- Holds a drone's battery. A pilot slides it in from the tail, and frees it with two fingers.
- Datum: x from the middle, y toward the tail, z up from the belly.
- Cells: 35 x 72 x 28 mm, 132 g, which need a tenth of their height to swell. A lid will close the top for good.
- Circuit board: 34 x 26 mm, upright, its front at y 8.1. It carries a plug, 10.2 x 5.2, at z 13.6, and 3 mm spigots at x ±9.5. All must float 0.5 mm each way.
- Button: 8 mm, in the tail end at z 22.
- Drone: two rails with tops at z 9 and inner faces at x ±17.5; keepers at z 42.1. The tail opening is ±19.7 wide up to z 23.5, then ±23.9. The tail wall's inner face is at y 122.1. A foam pad pushes the case rearward.
- A cell fault must not feed a fire. 2,000 a year.

Lithium cells call for a flame-retardant plastic, and finger latches for one that bends: PC-ABS V0 is both. The case is moulded as a deep open box with 1.15 mm walls and a 1 mm floor. It is 39.4 mm wide at the rim and tapers downward for draft. Inside it is 30.8 high, which leaves the cells 2.8 mm to swell.

Two runners, 1 mm high, steer between the rails with 0.3 mm of play each side. They narrow by 0.8 over their first 7 mm, so the case finds its way in.

The latch arms are 2.2 thick and 9 high, with 1.2 mm barbs that catch behind the tail wall. The foam pad keeps them there. Pinched near its end, 32 mm from the root, an arm needs about 4 N to bring its barb clear, with some 18 MPa at the root. Lips at the ends give the fingers a hold.

The window of 11.2 x 6.2 and the 4 mm holes give plug and spigots their float. Slides core them and the button's hole.

The model, in build123d:

```python
"""Battery case."""

import math
from build123d import *

DRAFT = 0.6
LEAN = math.tan(math.radians(DRAFT))
GLUE_GAP = 0.05
CORNER_R = 2
MOTOR_BOARD, MOTOR_BOARD_Z = (61, 56, 1.2), 9.8
PACK_HALF, PACK_Y, PACK_Z, PACK_PLAY = 19.4, (3.5, 123.5), (9, 40.8), 0.3  # the cells have a tenth of their height to swell
PACK_WALL = 1.15
PACK_FLOOR = 1
PLUG_SIZE = (10.2, 5.2)
PLUG_Z = MOTOR_BOARD_Z + MOTOR_BOARD[2] + 2.6
SOCKET_Y, OVERTRAVEL, PLUG_BODY = 0.9, 1.2, 6  # the barbs catch this far before the plug bottoms
PLUG_Y = SOCKET_Y + OVERTRAVEL
PLUG_FLOAT = 0.5
GUARD = (34, 1.2, 26)
GUARD_Y = PLUG_Y + PLUG_BODY
GUARD_SCREW_X = 9.5
SPIGOT_D = 3
CELL_PAD, CELLS = (32, 20, 1), (35, 72, 28)
CELLS_Y = GUARD_Y + GUARD[1] + CELL_PAD[2] + CELLS[1] / 2  # their place brings the centre of mass between the rotors
BUTTON_D, BUTTON_Z = 8, 22
LATCH_X, LATCH_ROOT_Y, LATCH_END_Y, LATCH_T, LATCH_HEIGHT = 21.7, 101, 135, 2.2, 9
BARB, CATCH_Y, GRIP_LIP = 1.2, 121.85, 1.4  # 4 N on each tab frees it
RAIL_X = 17.5
RUNNER_HEIGHT, RUNNER_NOSE = 1, (0.8, 7)  # two runners under the case steer it between the rails
BELOW = (Align.CENTER, Align.CENTER, Align.MIN)
ENDS = (-1, 1)


def oblong(x0, x1, y0, y1, z, r=0.0):
    """A level rectangle at height z, with corners of radius r."""
    with BuildSketch(Plane.XY.offset(z)) as sketch:
        with Locations(((x0 + x1) / 2, (y0 + y1) / 2)):
            if r:
                RectangleRounded(abs(x1 - x0), abs(y1 - y0), r)
            else:
                Rectangle(abs(x1 - x0), abs(y1 - y0))
    return sketch.sketch.face()


def outline(plane, points):
    return Face(Wire.make_polygon([plane.from_local_coords(p) for p in points]))


def block(x0, x1, y0, y1, z0, z1, mode=Mode.ADD):
    with Locations(((x0 + x1) / 2, (y0 + y1) / 2, (z0 + z1) / 2)):
        Box(abs(x1 - x0), abs(y1 - y0), abs(z1 - z0), mode=mode)


def pins(spots, d, z0, z1, mode=Mode.ADD):
    """Straight pins or holes."""
    with Locations(*[(x, y, min(z0, z1)) for x, y in spots]):
        Cylinder(d / 2, abs(z1 - z0), align=BELOW, mode=mode)


def pack_lean(z):
    return (PACK_Z[1] - z) * LEAN


def pack_sections(inset):
    (y0, y1), (z0, z1) = PACK_Y, PACK_Z
    g = lambda z: inset + pack_lean(z)
    return [oblong(g(z) - PACK_HALF - 0.3, PACK_HALF + 0.3 - g(z), y0 + g(z), y1 - g(z), z, CORNER_R - inset) for z in (z0 + min(inset, PACK_FLOOR), z1)]


outer, side, (rake, nose) = LATCH_X + LATCH_T, PACK_HALF - 0.3, RUNNER_NOSE
y0, y1, x = PACK_Y[0] + 2, PACK_Y[1] - 1.5, RAIL_X - PACK_PLAY
runner = [(x - rake - PACK_WALL, y0), (x - rake, y0), (x, y0 + nose), (x, y1), (x - PACK_WALL, y1), (x - PACK_WALL, y0 + nose)]
# Two latch arms catch behind the tail wall; they are pinched to let go, and their lips give the fingers a hold
arm = [(side, LATCH_ROOT_Y - 8), (outer, LATCH_ROOT_Y), (outer, CATCH_Y - 6), (outer + BARB, CATCH_Y - 0.9), (outer + BARB, CATCH_Y), (outer, CATCH_Y),
       (outer, LATCH_END_Y - 2.5), (outer + GRIP_LIP, LATCH_END_Y - 1.5), (outer + GRIP_LIP, LATCH_END_Y), (LATCH_X, LATCH_END_Y),
       (LATCH_X, LATCH_ROOT_Y + 0.5), (LATCH_X - 0.8, LATCH_ROOT_Y - 0.5), (side, LATCH_ROOT_Y - 0.5)]
with BuildPart() as case:
    loft(pack_sections(0), ruled=True)
    for way in ENDS:
        extrude(outline(Plane.XY.offset(PACK_Z[1]), [(way * x, y) for x, y in arm]), LATCH_HEIGHT, dir=(0, 0, -1), taper=DRAFT)
        extrude(outline(Plane.XY.offset(PACK_Z[0]), [(way * x, y) for x, y in runner]), RUNNER_HEIGHT, dir=(0, 0, -1))
    loft(pack_sections(PACK_WALL), ruled=True, mode=Mode.SUBTRACT)
    pins([(0, sum(PACK_Y) / 2)], 4, PACK_Z[0] - RUNNER_HEIGHT, PACK_Z[0])  # pad for the sprue
    # End stop for the cells, and openings for the plug, its board's screws and the button
    y = CELLS_Y + CELLS[1] / 2 + 1
    block(-CELLS[0] / 3, CELLS[0] / 3, y, y + PACK_WALL, PACK_Z[0] + 0.5, PACK_Z[0] + PACK_FLOOR + 3)
    with BuildSketch(Plane.XZ):
        with Locations((0, PLUG_Z)):
            Rectangle(PLUG_SIZE[0] + 2 * PLUG_FLOAT, PLUG_SIZE[1] + 2 * PLUG_FLOAT)
            with GridLocations(2 * GUARD_SCREW_X, 0, 2, 1):
                Circle(SPIGOT_D / 2 + PLUG_FLOAT)
    extrude(amount=-PACK_Y[0] - 2, mode=Mode.SUBTRACT)
    with Locations(Pos(0, PACK_Y[1], BUTTON_Z) * Rot(90, 0, 0)):
        pins([(0, 0)], BUTTON_D + 2 * GLUE_GAP, 0, 2, Mode.SUBTRACT)

result = case.part
```
